- **Job:** a drone's spray lance is a plain steel tube that swings about a pivot. A push-pull link moves it, and this part joins the link to the tube.
- **Lance:** 10 mm outside diameter. The part sits on it 28 mm below the pivot and must be adjustable along and round the tube.
- **Link:** its ball joint is centred 17 mm behind the lance's axis. The ball is 6 mm wide with flat ends about 5 mm across, held by an M3 × 12 screw from behind. The eye round the ball is 12 mm across and 4.5 mm wide, and must turn freely. The link's shank is 6.5 mm thick, begins 5 mm from the ball's centre and runs off across the lance.
- **Load:** 20 N across the lance, reversing about once a second.
- **Environment:** constant spray and vibration.
- **Quantity:** 200 a year.

The link pulls 17 mm off the lance's axis, so besides 20 N the part must hold 20 × 17 = 340 N mm of twist on a smooth tube. An M4 set screw from the front presses the tube against the reamed 10.05 mm bore. It can be loosened to set the lance's angle. Medium-strength threadlocker keeps it and the ball's M3 screw from shaking loose.

The ball is 6 mm wide, so its seat lies 17 - 3 = 14 mm behind the axis. There the body tapers to a nose 5.8 mm wide, just covering the ball's flat end. The eye is narrower than the ball and swings past the nose with (6 - 4.5) / 2 = 0.75 mm to spare. The taper makes room for the link's shank, which reaches 6.5 / 2 - 3 = 0.25 mm further forward than the seat. The M3 thread goes 7 mm into the nose and stops short of the bore.

The body is 8 mm thick along the lance and 26 mm wide at the front. All its outline lies in one plane, so it is milled from 6061-T6 plate, then reamed and tapped. Anodising protects it from the spray.

The part in FreeCAD (millimetres):

```python
"""Link collar. The origin is on the lance's axis, 28 mm below the pivot and midway through the part; y runs up the lance, z forward.
LANCE_Z and LINK_Z are measured forward from one plane behind both, so only their difference counts here."""

import FreeCAD as App
import Part
from FreeCAD import Vector

LANCE_Z = 33
LINK_Z = 16
BALL_W = 6
LANCE_D = 10
PITCH = {3: 0.5, 4: 0.7}
Y = Vector(0, 1, 0)
Z = Vector(0, 0, 1)


def both_sides(points):
    return [*points, *((-x, z) for x, z in reversed(points))]


def tapped(d, at, way, depth):
    """Threads stand at their major diameter, with three pitches of tap drill under them."""
    thread = Part.makeCylinder(d / 2, depth, at, way)
    pilot = Part.makeCylinder((d - PITCH[d]) / 2, depth + 3 * PITCH[d], at, way)
    return [thread, pilot]


LEVER_REAR, LEVER_T, LEVER_FRONT = LINK_Z + BALL_W / 2 - LANCE_Z, 8, 10
LEVER_HOLES = [
    Part.makeCylinder((LANCE_D + 0.05) / 2, LEVER_T + 1, Vector(0, LEVER_T / 2, 0), -Y),
    *tapped(3, Vector(0, 0, LEVER_REAR), Z, 7),
    *tapped(4, Vector(0, 0, LEVER_FRONT), -Z, 7),
]

points = [Vector(x, LEVER_T / 2, z) for x, z in both_sides([(13, LEVER_FRONT), (13, -5), (2.9, LEVER_REAR)])]
collar = Part.Face(Part.makePolygon(points + points[:1])).extrude(-Y * LEVER_T)

# The corner edges run along y, so their centres lie at y = 0
side_corners = [e for e in collar.Edges if abs(e.CenterOfMass.y) < 0.01 and abs(e.CenterOfMass.x) > 12.99]
collar = collar.makeFillet(3, side_corners)
rear_corners = [e for e in collar.Edges if abs(e.CenterOfMass.y) < 0.01 and e.CenterOfMass.z < LEVER_REAR + 0.01]
collar = collar.makeFillet(0.5, rear_corners)

for hole in LEVER_HOLES:
    collar = collar.cut(hole)

result = collar
Part.show(result)
```
